Keep spray and dust out of a drone's power box where sixteen leads come up through its top. The box's rim measures 56 x 136 mm outside, 2 mm wide, with 4 mm corners. A stiff lid, 58 x 138, stops 2 mm above the rim on two posts, 6.8 mm across, at (0, ±44) from the centre.

Leads by diameter:
- 11 mm: (−12, 6.5), (12, −6.5)
- 5.5 mm: (±12, ±19.5), (±12, ±40)
- 3 mm: (±23, 51)
- 2 mm: (±23, −51), (−23, 30.5), (23, −30.5)

The leads already have their terminals when this goes on, and any one must be replaceable later. The lid has slots round them, 1 mm wider than each lead and open to the nearer long side, and is held by only two screws, so it can't press hard. We build 3,000 boxes a year.

One flat piece can seal both the rim and the leads if it is soft enough, so I choose closed-cell foam sheet. At 3 mm thick it is squeezed by a third in the 2 mm gap, which two screws can manage. Under the lid's slots nothing presses it, though, and they take up 48 mm of each long side. The sheet therefore has an adhesive back, which holds it to the rim there; a new seal goes on whenever a lead is changed.

Each lead gets a hole 0.5 mm smaller than itself, because foam with a hole of the lead's own diameter would only touch it. No terminal would pass such a hole. A slit therefore runs from each hole to the nearer long side, and the lead is pushed in sideways. The slit is a plain cut without width, which shuts behind the lead; one 0.5 mm wide would stay open under a slot of the lid, over 11 mm beside a 5.5 mm lead. The model draws it 0.01 mm wide, only to show it. Where they meet, the lead still spreads its slit a little, so a dab of neutral-cure silicone closes it there, put on through the lid's slot. The slits are the likeliest place for a leak, so the box needs a spray test.

The outline is 58 x 138 mm, like the lid, and overlaps the rim by 1 mm all round. Holes of 7.2 mm clear the posts, so that the lid lands on them and not on foam. A laser would burn a gap along each slit, so a steel-rule die cuts outline, holes and slits in one stroke; 3,000 a year pay for it.

The part in build123d (millimetres):

```python
"""Bus seal."""

import math
from collections import namedtuple
from functools import cache
from build123d import *

CUT = Mode.SUBTRACT
TRAY_T = 2
REAR_TRAY_Z = 398
SEAL_T = 3
BUS_T = 6
BUS_X = (421, 445)
BUS_Z = 411
BUS_BOLT_Y = -6.5
BUS_TERMINALS = (-51, -30.5, 30.5, 51)
TUB_W = 56
TUB_L = 136
TUB_WALL = 2
TUB_LIP = 1
TUB_PILLAR_Y = 44
SEAL_SLIT = 0.01  # a plain cut of the die, without width; drawn so wide only to show it
SEAL_GRIP = 0.5  # by this each hole is smaller than its lead


def spot(frame, *point):
    """A point of that frame, as seen from outside it."""
    return (frame * Pos(*point)).position


def pairs(spots):
    return [(x, hand * y) for x, y in spots for hand in (-1, 1)]


BUS_BARS = [Pos(BUS_X[0], 0, BUS_Z), Pos(BUS_X[1], 0, BUS_Z) * Rot(0, 0, 180)]  # plus and minus
TUB = Pos(sum(BUS_X) / 2, 0, REAR_TRAY_Z + TRAY_T)
TUB_PILLARS = pairs([(TUB.position.X, TUB_PILLAR_Y)])
Lug = namedtuple("Lug", "wire width palm hole reach")
MOTOR_LUG = Lug(5.5, 11, 1.5, 5.3, 11)
BATTERY_LUG = Lug(11, 14, 3, 6.4, 13)
FEED_LUG = Lug(3, 9, 0.8, 5.3, 11)
FEEDS = {"Spreader fuse": (3, 3, 0), "Flight fuse": (2, 0, 3), "Feed fuse": (2, 2, 2)}
MOTOR_EYES = {y: Pos(0, y, BUS_T) * Rot(0, 0, -math.copysign(90, y)) for y in BUS_TERMINALS}
BATTERY_EYE = Pos(0, BUS_BOLT_Y, BUS_T) * Rot(0, 0, 90)


def feed_eye(fuse, bar):
    """A feed's lug lies on a motor lug, and points away from the other bar."""
    return Pos(0, BUS_TERMINALS[FEEDS[fuse][1 + bar]], BUS_T + MOTOR_LUG.palm) * Rot(0, 0, 180)


def bus_leads():
    """Where each lead rises from its lug, (x, y), and its diameter."""
    for bar, frame in enumerate(BUS_BARS):
        eyes = [*[(MOTOR_LUG, eye, MOTOR_LUG.wire) for eye in MOTOR_EYES.values()], (BATTERY_LUG, BATTERY_EYE, BATTERY_LUG.wire), *[(FEED_LUG, feed_eye(fuse, bar), FEEDS[fuse][0]) for fuse in FEEDS]]
        for lug, eye, d in eyes:
            yield tuple(spot(frame * eye, lug.reach, 0, 0))[:2], d


def tub_plan(z, inset=0.0):
    with BuildSketch(Plane.XY.offset(z)) as plan:
        with Locations((TUB.position.X, 0)):
            RectangleRounded(TUB_W - 2 * inset, TUB_L - 2 * inset, 2 + TUB_WALL - inset)
    return plan.sketch


def lead_ways(play, slit=None):
    """A hole round each lead, and its way out to the nearer side."""
    with BuildSketch() as ways:
        for (x, y), d in bus_leads():
            with Locations((x, y)):
                Circle((d + play) / 2)
                Rectangle(TUB_W / 2, slit or d + play, align=(Align.MIN if x > TUB.position.X else Align.MAX, Align.CENTER))
    return ways.sketch


@cache
def make_bus_seal():
    """As cut from closed-cell foam, with its underside on z = 0 and its centre at x = 433, y = 0, the place of the box (here the tub) in the drone.
    The leads are pushed in through its slits, and the lid squeezes it onto the tub's rim by a third, except under the lid's slots, where its adhesive back holds it."""
    with BuildPart() as seal:
        with BuildSketch():
            add(tub_plan(0, -TUB_LIP))
            add(lead_ways(-SEAL_GRIP, SEAL_SLIT), mode=CUT)
            with Locations(*TUB_PILLARS):
                Circle(3.6, mode=CUT)
        extrude(amount=SEAL_T)
    return seal.part


result = make_bus_seal()
```
